- Drives the first stage of a telescopic fork from a gearmotor, both ways.
- Rack: module 2, 20 degrees, 19 mm wide. Its pitch line is 36 mm above the shaft's axis.
- Datum along the shaft: its free end. The shaft is 16 mm across for 33.5 mm, then steps up to 22. It has a keyway for a key 5 × 5 × 25, centred 17 mm from the free end, and an M5 thread in that end.
- The rack's middle is 9.5 mm from the free end.
- Force at the rack: 635 N lasting, 1,500 N peak. Rack speed 0.5 m/s.
- Dusty hall, light grease.
- One per vehicle, 120 a year.

An axis 36 mm from the pitch line at module 2 means 36 teeth. The toothed part is 20 wide, so it covers the 19 mm rack with a little over.

At 1,500 N the tooth root sees about 1,500 / (19 × 2 × 0.38) = 104 MPa. C45 takes that without hardening, and I blacken it against rust. The blank is turned from bar and hobbed. The teeth are thinned by 0.25 mm for backlash.

The key needs more length than the teeth offer. Peak torque is 1,500 × 0.036 = 54 N m, and over the 20 mm straight length of the 25 mm key that presses with about 170 MPa. A key short enough for 20 mm would see over 250. So a hub, 32 across and 14 long, runs back to the shaft's step. The total of 34 stands 0.5 past the shaft's end, and a washer there clamps the pinion, not the shaft.

The model, in build123d:

```python
"""Fork pinion. z = 0 is its toothed face, 0.5 outside the shaft's free end; +z runs along the shaft toward its step."""

import math
from build123d import *

Z = Vector(0, 0, 1)
BOTH = (1, -1)
UP = (Align.CENTER, Align.CENTER, Align.MIN)
LEAD = 0.6  # lead-in of bores and seats
KEYWAY = {4: (2.5, 1.8, 4), 5: (3, 2.3, 5), 6: (3.5, 2.8, 6), 8: (4, 3.3, 7), 10: (5, 3.3, 8)}  # DIN 6885: depth in the shaft and in the hub, height of the key
MODULE = 2
FORK_TEETH = 36
BACKLASH = 0.25


def rounded(points, radius=0):
    """A face within these corners; a third number is that corner's radius."""
    corners = [Vector(p[0], p[1]) for p in points]
    edges, ends = [], []
    for k, here in enumerate(corners):
        r = points[k][2] if len(points[k]) > 2 else radius
        back, on = (corners[k - 1] - here).normalized(), (corners[(k + 1) % len(corners)] - here).normalized()
        half = math.acos(max(-1, min(1, back.dot(on)))) / 2
        reach = r / math.tan(half) if half < 1.57 else 0
        ends.append((here + back * reach, here + on * reach))
        if reach:
            edges.append(Edge.make_three_point_arc(ends[-1][0], here + (back + on).normalized() * (r / math.sin(half) - r), ends[-1][1]))
    edges += [Edge.make_line(a[1], b[0]) for a, b in zip(ends, ends[1:] + ends[:1]) if (a[1] - b[0]).length > 1e-6]
    face = Face(Wire(edges))
    return face if face.normal_at().Z > 0 else -face


def oblong(x0, x1, y0, y1, radius=0):
    return rounded([(x0, y0), (x1, y0), (x1, y1), (x0, y1)], radius)


def punch(faces, plane, start, depth, mode=Mode.SUBTRACT):
    """Cuts flat shapes through the piece, from `start` along the plane's normal."""
    extrude([plane.offset(start) * f for f in faces], amount=depth, dir=plane.z_dir, mode=mode)


def drill(points, along, d, depth):
    with Locations(*[Plane(p, z_dir=along) for p in points]):
        Cylinder(d / 2, depth, align=UP, mode=Mode.SUBTRACT)


def lead_in(points, along, d):
    with Locations(*[Plane(p, z_dir=along) for p in points]):
        Cone(d / 2 + LEAD, d / 2 - LEAD, 2 * LEAD, align=UP, mode=Mode.SUBTRACT)


def boss(start, along, d, length):
    with Locations(Plane(start, z_dir=along)):
        Cylinder(d / 2, length, align=UP)


def hub_keyway(bore, width, z0, z1, turn=0):
    punch([Rot(0, 0, turn) * oblong(0, bore / 2 + KEYWAY[width][1], -width / 2, width / 2)], Plane.XY, z0, z1 - z0)


def gear_face(teeth):
    """An involute spur gear of 20 degrees, with a tooth on +x."""
    pitch = MODULE * teeth / 2
    base, root, tip = pitch * math.cos(math.radians(20)), pitch - 1.25 * MODULE, pitch + MODULE
    involute = lambda r: math.tan(a := math.acos(min(1, base / r))) - a
    half = lambda r: (math.pi * MODULE / 2 - BACKLASH) / (2 * pitch) + involute(pitch) - involute(r)
    polar = lambda r, a: Vector(r * math.cos(a), r * math.sin(a))
    start, step, edges = max(base, root), 2 * math.pi / teeth, []
    for k in range(teeth):
        for s in BOTH:
            edges.append(Edge.make_three_point_arc(*[polar(r, k * step + s * half(r)) for r in (start, pitch, tip)]))
            if start > root:
                edges.append(Edge.make_line(*[polar(r, k * step + s * half(start)) for r in (root, start)]))
        edges.append(Edge.make_line(polar(tip, k * step - half(tip)), polar(tip, k * step + half(tip))))
        edges.append(Edge.make_line(polar(root, k * step + half(start)), polar(root, (k + 1) * step - half(start))))
    return Face(Wire(edges))


def gear(teeth, width, bore, hub_d=0, hub_l=0, key=0, clock=0):
    with BuildPart() as wheel:
        extrude(gear_face(teeth), amount=width, dir=Z)
        if hub_l:
            boss((0, 0, width), Z, hub_d, hub_l)
        drill([(0, 0, 0)], Z, bore, width + hub_l)
        lead_in([(0, 0, width + hub_l)], -Z, bore)
        if key:
            hub_keyway(bore, key, 0, width + hub_l, clock)
    return wheel.part


FORK_PINION = (FORK_TEETH, 20, 16, 32, 14, 5)

result = gear(*FORK_PINION)
```
